A toy quadcopter of about 58 g needs the underside of its flying-wing body.

- Datum, mm: x from the centreline, y aft of the nose, z above the floor.
- It closes an upper shell at z 23. Shared outline: leading edges swept 40° to square tips at (±126, 106), 24 chord; then (±84, 107), (±45, 170), tail to y 190.
- The upper shell's duct walls come down to z 18 at (0, 39), (±43.5, 84) and (0, 145); ahead of y 30 they stop at z 23, and behind y 147 they climb to z 22. At z 23 they are 43 inside and 49 outside (tail 50 and 56), tapering 3° a side.
- Two locating pegs, 4 at the tip, come down to z 15 at (±46, 119).
- An inner frame stands on the floor at z 18.
- A belly cover closes against z 15. Its upstands need an opening 34 wide from y 64 to 104, narrowing to 18 at y 113.
- Motor mounts reach down to z 3; they must not touch the ground in a landing on a bare floor.
- Yearly need: 200,000.

The piece has to be light and land softly, so it is steam-moulded from dense, fine-bead EPP with a 3 mm skin. The nose is solid for its first 30 mm.

Four skids are moulded on. Each tapers from about 12 x 5.4 mm at the belly to 6 x 3.7 mm at the ground, which lets it leave the tool. The front pair stands beside the nose duct, at (±27, 40), set fore and aft with the tips raked 2.5 mm forward, the rear pair beside the tail duct, in line with the tail motor.

A front pair between the nose and wing ducts, with all four skids ending at z 0, would keep the motor mounts off the floor only in a nearly level landing. The nose mount would reach 22 mm ahead of that pair with 3 mm under it, and touch with the nose 8° low; the wing mounts would touch at 9° of roll. Beside the nose duct, the front tips reach 1.5 mm ahead of the nose mount's feet.

That alone leaves the roll: a wing mount's feet stand 16.9 mm outside the skids, and with 3 mm under them would touch at 10°, before the wing tip. So all four skids end at z -1. The aircraft stands 1 mm higher than the datum has it, with 4 mm under the mounts. The wing tip, 94 mm outside the skids and 20.2 mm up, touches at 12°. The floor has then risen 16.9 x 20.2 / 94 = 3.6 mm toward the mount, which still clears it by 0.4 mm. The skids or the foam wing tips always touch first. But the 0.4 mm is for unloaded foam, and a hard landing at that roll may squeeze it by more. The first mouldings must be dropped on a bare floor, rolled 12°; if a mount touches, the skids' cavities are cut deeper.

Inside, round seats take the upper shell's duct walls with 0.1 mm for glue. The peg holes are countersunk, so the pegs find them before the seam closes. The glue land stands 0.4 mm back from the edge, and the joint shows as a fine, even groove.

The hatch is 34.6 mm wide, which clears the cover's upstands by 0.3 mm a side and leaves a rim for the cover to lap.

The model, in FreeCAD:

```python
"""Lower wing."""

import FreeCAD as App
import Part
from FreeCAD import Vector
from math import cos, radians, sin, tan

BELLY_Z, SEAM_Z, TOP_Z = 15, 23, 35
FOAM_DRAFT = 3
NOSE_Y, WING_X, WING_Y, TAIL_Y = 39, 43.5, 84, 145
DUCT_D, TAIL_DUCT_D = 43, 50  # at the level of the seam
ROTORS = [  # place and duct
    (0, NOSE_Y, DUCT_D),
    (WING_X, WING_Y, DUCT_D),
    (0, TAIL_Y, TAIL_DUCT_D),
    (-WING_X, WING_Y, DUCT_D),
]
SKIN = 3  # in EPP of 150 g/L a solid wing, both shells together, would weigh 43 g and not fly, so it is hollow behind a solid nose
SOLID_NOSE = 30  # the nose takes the crashes, and balances the tail
FLOOR_Z, ROOF_Z = BELLY_Z + SKIN, TOP_Z - SKIN
SWEEP, EDGE, TIP_CHORD = 40, 164.5, 24
SEAM_GAP = 0.4
GLUE_GAP = 0.1


def along_edge(along, inward):
    """A place on the left wing, measured from the nose along the leading edge and in from it."""
    a = radians(SWEEP)
    return along * cos(a) - inward * sin(a), along * sin(a) + inward * cos(a)


PLAN = [((0, 0), 4), (along_edge(EDGE, 0), 2), (along_edge(EDGE, TIP_CHORD), 2), ((84, 107.5), 6), ((45.5, 170), 3), ((30, 147), 2)]
KEEL = [((0, 9), 4), (along_edge(EDGE - 1.5, 8), 2), (along_edge(EDGE - 1.5, 16), 2), ((81, 98), 8), ((43.5, 160), 2), ((31, 141), 2)]
ROOM = [((0, 4), 2), (along_edge(EDGE - 3, 3), 1.5), (along_edge(EDGE - 3, 21), 1.5), ((83.3, 102.8), 9), ((45.5, 164), 1.5), ((30, 141), 2)]
ROOM_FLOOR = [((0, 10), 2), (along_edge(EDGE - 4.5, 8), 1.5), (along_edge(EDGE - 4.5, 16), 1.5), ((81, 98), 9), ((44.5, 157), 1.5), ((31, 139), 2)]
TAIL = [((37.5, 138), 3), ((37.5, 162), 3), ((0, 192), 6)]
TAIL_ROOM = [((34.5, 128), 2), ((34.5, 160.5), 2), ((0, 188), 3)]
TAIL_DRAFT = 3
TAIL_RISE = ((147, BELLY_Z), (165, 19.3))  # the underside climbs behind the tail rotor
TIP_RISE, TIP_RISE_WAY = ((28, BELLY_Z), (46, 19.2)), 33  # and from each wing rotor to the tip and the trailing edge, where a narrow band is left under the seam
VENT_AT, VENT_Z, VENT_W, VENT_H = 128, 20.8, 2.8, 1.3
VENT_DEPTH = 2.2
SKID_T, SKID_ROOT, SKID_TIP = 5.4, 12, 6  # four foam skids take the landings
SKID_END_Z = -1  # under the datum's floor, so that in a roll the wing tip touches before a wing motor's feet
SKIDS = [((27, 40), 90, -2.5), ((29, 145.5), 90, 2.5)]  # place, heading and rake; the front pair reaches ahead of the nose motor's feet, the rear pair behind the tail motor's
PEGS = [(side * 46, 119) for side in (-1, 1)]  # they set the shells to each other, and tie the skins together
PEG_D, PEG_DRAFT, PEG_LEAD = 4, 2, 1  # each enters a countersunk hole in the floor 3 before the seam closes
HATCH = [((17.3, 63.5), 3), ((17.3, 104), 3), ((9, 113), 3)]


def outline(corners, z=0, inset=0):
    """A plan with rounded corners at height z; the right half mirrors the left. Only a convex plan can be inset."""
    corners = corners + [((-x, y), r) for (x, y), r in reversed(corners) if x]
    points = [Vector(x, y, z) for (x, y), _ in corners]
    arcs = []
    for k, (_, r) in enumerate(corners):
        p = points[k]
        back = (points[k - 1] - p).normalize()
        on = (points[(k + 1) % len(points)] - p).normalize()
        middle = (back + on).normalize()
        half = middle.getAngle(on)
        center = p + middle * (r / sin(half))
        reach, scale = r / tan(half), (r - inset) / r
        start = center + (p + back * reach - center) * scale
        end = center + (p + on * reach - center) * scale
        arcs.append((start, center - middle * (r - inset), end))
    edges = []
    for k, arc in enumerate(arcs):
        edges.append(Part.Arc(*arc).toShape())
        edges.append(Part.LineSegment(arc[2], arcs[(k + 1) % len(arcs)][0]).toShape())
    return Part.Wire(edges)


def shoulder(foot, top, z0, z1, lean, steps=6):
    """Sections that curve from one outline to another: a quarter ellipse, with a share of straight bevel (lean)."""
    last, sections = radians(85), []
    for k in range(steps + 1):
        rise = sin(last * k / steps) / sin(last)
        run = lean * rise + (1 - lean) * (1 - cos(last * k / steps)) / (1 - cos(last))
        corners = [((p[0] + (q[0] - p[0]) * run, p[1] + (q[1] - p[1]) * run), r + (s - r) * run) for (p, r), (q, s) in zip(foot, top)]
        sections.append(outline(corners, z0 + (z1 - z0) * rise))
    return sections


def slope(degrees):
    return tan(radians(degrees))


def drafted(corners, z, height, angle):
    """A level plan raised by height, or lowered if that is negative, with sides that lean in by angle."""
    return Part.makeLoft([outline(corners, z), outline(corners, z + height, abs(height) * slope(angle))], True, True)


def slot(long, thick):
    """The outline of a level slot along x."""
    x, r = (long - thick) / 2, thick / 2
    return Part.Wire([
        Part.LineSegment(Vector(-x, -r, 0), Vector(x, -r, 0)).toShape(),
        Part.Arc(Vector(x, -r, 0), Vector(x + r, 0, 0), Vector(x, r, 0)).toShape(),
        Part.LineSegment(Vector(x, r, 0), Vector(-x, r, 0)).toShape(),
        Part.Arc(Vector(-x, r, 0), Vector(-x - r, 0, 0), Vector(-x, -r, 0)).toShape(),
    ])


def across(profile, wide):
    """A profile of (y, z) points, extruded by wide to each side."""
    points = [Vector(-wide, y, z) for y, z in profile]
    return Part.Face(Part.makePolygon(points + points[:1])).extrude(Vector(2 * wide, 0, 0))


def duct_cones(z0, z1, wider=0):
    """The ducts from z0 to z1, or cones that are wider on the radius."""
    cones = []
    for x, y, duct in ROTORS:
        r0, r1 = [duct / 2 + wider + (z - SEAM_Z) * slope(FOAM_DRAFT) for z in (z0, z1)]
        cones.append(Part.makeCone(r0, r1, z1 - z0, Vector(x, y, z0)))
    return cones


def rising(rise, lift, place, wide):
    """All that lies under a slope that climbs along y, and then runs level."""
    (y0, z0), (y1, z1) = rise
    low = z0 + lift - 5 * (z1 - z0) / (y1 - y0)
    wedge = across([(y0 - 5, low), (y1 + 60, z0 - 5), (y1 + 60, z1 + lift), (y1, z1 + lift)], wide)
    return wedge.transformed(place.toMatrix())


def undersides(lift=0):
    """All that lies under the rising undersides of the tail and the tips, or under a floor on them."""
    tips = []
    for side in (-1, 1):
        place = App.Placement(Vector(side * WING_X, WING_Y, 0), App.Rotation(Vector(0, 0, 1), side * (TIP_RISE_WAY - 90)))
        tips.append(rising(TIP_RISE, lift, place, 100))
    return [rising(TAIL_RISE, lift, App.Placement(), 70), *tips]


def solid_nose():
    return across([(0, BELLY_Z), (SOLID_NOSE + 0.5, BELLY_Z), (SOLID_NOSE, SEAM_Z), (SOLID_NOSE + 0.7, TOP_Z), (0, TOP_Z)], 60)


def pegs(wider=0):
    """They hang from the upper shell's roof, and end flush with the belly."""
    r, high = PEG_D / 2 + wider, ROOF_Z + 0.5 - BELLY_Z
    return [Part.makeCone(r, r + high * slope(PEG_DRAFT), high, Vector(*place, BELLY_Z)) for place in PEGS]


def vent(out=3):
    """The slot in the left leading edge."""
    x, y = along_edge(VENT_AT, 0)
    profile = slot(VENT_W, VENT_H).rotated(Vector(0, 0, 0), Vector(1, 0, 0), 90).translated(Vector(x, y + VENT_DEPTH, VENT_Z))
    return Part.Face(profile).extrude(Vector(0, -VENT_DEPTH - out, 0))


def lower_room():
    """The hollow in the lower shell, with seats for the ducts' walls."""
    room = Part.makeLoft(shoulder(ROOM, ROOM_FLOOR, SEAM_Z, FLOOR_Z, 0.25, 4), True, False, False, 8)
    room = room.fuse([drafted(TAIL_ROOM, SEAM_Z, FLOOR_Z - SEAM_Z, TAIL_DRAFT), *duct_cones(FLOOR_Z, SEAM_Z, SKIN + GLUE_GAP)]).removeSplitter()
    for under in (*undersides(SKIN), solid_nose().translated(Vector(0, -GLUE_GAP, 0))):
        room = room.cut(under)
    return room


def hatch():
    """The opening in the belly"""
    return drafted(HATCH, BELLY_Z, SEAM_Z - BELLY_Z, -1)


def peg_holes():
    r = (PEG_D + GLUE_GAP) / 2
    leads = [Part.makeCone(r, r + 2 * PEG_LEAD, 2 * PEG_LEAD, Vector(*place, FLOOR_Z - PEG_LEAD)) for place in PEGS]
    return pegs(GLUE_GAP / 2) + leads


def skids():
    """The front pair stands at the nose duct's wall, the rear pair at the tail duct's."""
    four = []
    for place, heading, rake in SKIDS:
        sections = []
        for z, long, thick, aft in ((SKID_END_Z, SKID_TIP, SKID_T - 2 * (BELLY_Z - SKID_END_Z) * slope(FOAM_DRAFT), rake), (BELLY_Z + 2, SKID_ROOT, SKID_T, 0)):
            section = slot(long, thick).translated(Vector(aft, 0, 0))
            section = section.rotated(Vector(0, 0, 0), Vector(0, 0, 1), heading)
            sections.append(section.translated(Vector(*place, z)))
        skid = Part.makeLoft(sections, True, True)
        four += [skid, skid.mirror(Vector(0, 0, 0), Vector(1, 0, 0))]
    return four


def make_lower_wing():
    band = SEAM_Z - SEAM_GAP
    wing = Part.makeLoft(shoulder(PLAN, KEEL, band, BELLY_Z, 0.2), True, False, False, 8)
    wing = wing.fuse(drafted(TAIL, band, BELLY_Z - band, TAIL_DRAFT)).removeSplitter()
    # the glue land stands back, and leaves the seam as a fine groove
    plan = Part.Face(outline(PLAN, band)).fuse(Part.Face(outline(TAIL, band))).removeSplitter()
    land = plan.Faces[0].makeOffset2D(-SEAM_GAP)
    wing = wing.fuse(land.extrude(Vector(0, 0, SEAM_GAP))).removeSplitter()
    for hollow in (*undersides(), lower_room(), *duct_cones(BELLY_Z - 1, SEAM_Z + 1), hatch(), *peg_holes(), vent()):
        wing = wing.cut(hollow)
    return wing.fuse(skids()).removeSplitter()


result = make_lower_wing()
Part.show(result)
```
